Between a clamp screw and a cable of 2.5 to 25 mm² sits this small part, which presses the strands on a copper pad without turning. Datum: screw axis, and the pad's face; sizes in mm.

- Screw: shoulder 4.9 across pushes with 3.3 kN; a soft hollow pin, 3.2 across, can be spread behind this part and must stay free to turn and clear of the cable.
- Travel: 7.2, from a steel stop whose face is 8.2 ahead of the pad right onto the pad.
- Steel cage around it: inside 8 wide, top 4.7 above the axis.
- Plastic roof above the cage: channel 5.0 wide, 4.8 to 6.1 above the axis, free to 16 ahead of the pad.
- Cable entry in the roof: 7.2 round, centred 3.7 ahead of the pad. At no setting may a 1.8 conductor slip in on the screw's side.

We need 600,000 a year.

Two jobs, pressing the cable and guarding its entry, fit in one bent stamping of 1 mm DC01 steel. The screw's shoulder bears on about 9.8 mm² around the hole, or 340 MPa, so the part is case-hardened, then zinc plated.

The jaw is 7 mm wide and 8.6 mm high, nearly the cage's inside width, so strands have little room to escape. Its 3.4 mm hole is countersunk on the cable side. The pin spreads into that countersink, stays below the face and still turns.

From the jaw's top a tongue 4.6 mm wide runs forwards in the roof's channel, to 6.5 mm ahead of the pressing face. It stops the jaw turning with the screw. It also covers the entry ahead of the jaw: at the sides 1.3 mm stays open, and 0.8 mm at the front when the clamp is shut, both too little for a 1.8 mm conductor.

The model, in OpenSCAD:

```openscad
// Pressure shoe.
// Origin: on the screw axis, at the face that the screw pushes. Y runs towards the pad, Z up to the roof.
// The pad's face is at y = 8.2 with the clamp open and y = 1 with it shut.
// TOP_Z, SCREW_Z, CEILING_Z and PAD_TOP count from a level 27 below the screw axis.

$fn = 96;

PLAY = 0.1;  // under the roof, and all round the pin
TOP_Z = 34;
SCREW_Z = 27;
ROOF = 0.9;
CEILING_Z = TOP_Z - ROOF;
PIN_D = 3.2;
PAD_TOP = CEILING_Z - PLAY;
JAW_W = 7;
SHOE_H = 8.6;
SHOE_T = 1;
SHOE_R = 0.5;
TONGUE_W = 4.6;
TONGUE_L = 6.5;
SINK_H = 0.6;
SHOE_HOLE = PIN_D + 2 * PLAY;

eps = 0.01;
half = SHOE_T / 2;
tongue_z = PAD_TOP - SCREW_Z - half;

function arc(c, r, from, to, n = 24) =
    [for (i = [0 : n]) let (a = from + (to - from) * i / n) c + r * [cos(a), sin(a)]];

// A tongue that runs over the cage and covers the cable entry ahead of the jaw
module tongue() {
    bend = [-SHOE_R, tongue_z - half - SHOE_R];
    tip = SHOE_T - TONGUE_L;
    rotate([90, 0, 90])
        linear_extrude(TONGUE_W, center = true)
            polygon(concat(
                [[0, 0], [SHOE_T, 0]],
                arc(bend, SHOE_R + SHOE_T, 0, 90),
                [[tip, tongue_z + half], [tip, tongue_z - half]],
                arc(bend, SHOE_R, 90, 0)
            ));
}

module jaw() {
    translate([0, SHOE_T, 0])
        rotate([90, 0, 0])
            linear_extrude(SHOE_T)
                offset(r = SHOE_R)
                    square([JAW_W - 2 * SHOE_R, SHOE_H - 2 * SHOE_R], center = true);
}

module screw_hole() {
    r = SHOE_HOLE / 2;
    translate([0, SHOE_T, 0])
        rotate([90, 0, 0]) {
            translate([0, 0, -eps])
                cylinder(h = SHOE_T + 2 * eps, r = r);
            // 90 degree countersink
            translate([0, 0, -eps])
                cylinder(h = SINK_H + 2 * eps, r1 = r + SINK_H + eps, r2 = r - eps);
        }
}

difference() {
    union() {
        tongue();
        jaw();
    }
    screw_hole();
}
```
